A motor controller's board is screwed 2 mm above a flat aluminium cover that serves as its heat sink. About 12 W must cross that gap from power transistors in three rows, 11.6 mm apart and centred at (9.6, 0) from the board's middle. The board carries up to 50 V and must not touch the metal. Two 5 mm round spacers stand in the gap at (0, 26) and (6, −25.5), and a lamp at (−11, −18) has to stay uncovered. The unit vibrates in flight and is closed by hand on a bench; 1,200 are built each year.

The gap varies with solder and board flatness, so the filler must be soft as well as insulating. I use silicone sheet, 2.5 mm thick, which the 2 mm spacers squeeze by 20%; it then presses on both faces.

The main field is 16 × 36 mm and covers the transistor rows. With a 3 W/m K grade the resistance is 0.002 / (3 × 0.000576) = 1.2 K/W, or about 14 K at 12 W.

Two short tails reach from the field to the spacers and fit round them with 5 mm holes. They place the pad without glue and stop it creeping under vibration, and they leave the lamp free. The outline is flat and constant, so one knife die cuts it.

The model, in CadQuery:

```python
"""Thermal pad."""

import math

import cadquery as cq

ESC_SPACER_D = 5
BRIDGE_X, PAD, PAD_T = 9.6, (16, 36), 2.5  # the soft pad under the transistors, squeezed 20%
ESC_HOLES = [(0, 26), (6, -25.5)]

pad = (
    cq.Workplane("XY")
    .box(*PAD, PAD_T, centered=(True, True, False))
    .edges("|Z")
    .fillet(3)
    .translate((BRIDGE_X, 0, 0))
)
for x, y in ESC_HOLES:
    dx, dy = x - BRIDGE_X, y / 2
    width = ESC_SPACER_D + 4
    ear = (
        cq.Workplane("XY")
        .center((x + BRIDGE_X) / 2, 0.75 * y)
        .slot2D(math.hypot(dx, dy) + width, width, math.degrees(math.atan2(dy, dx)))
        .extrude(PAD_T)
    )
    pad = pad.union(ear)
pad = pad.cut(cq.Workplane("XY").pushPoints(ESC_HOLES).circle(ESC_SPACER_D / 2).extrude(PAD_T))

result = pad
```
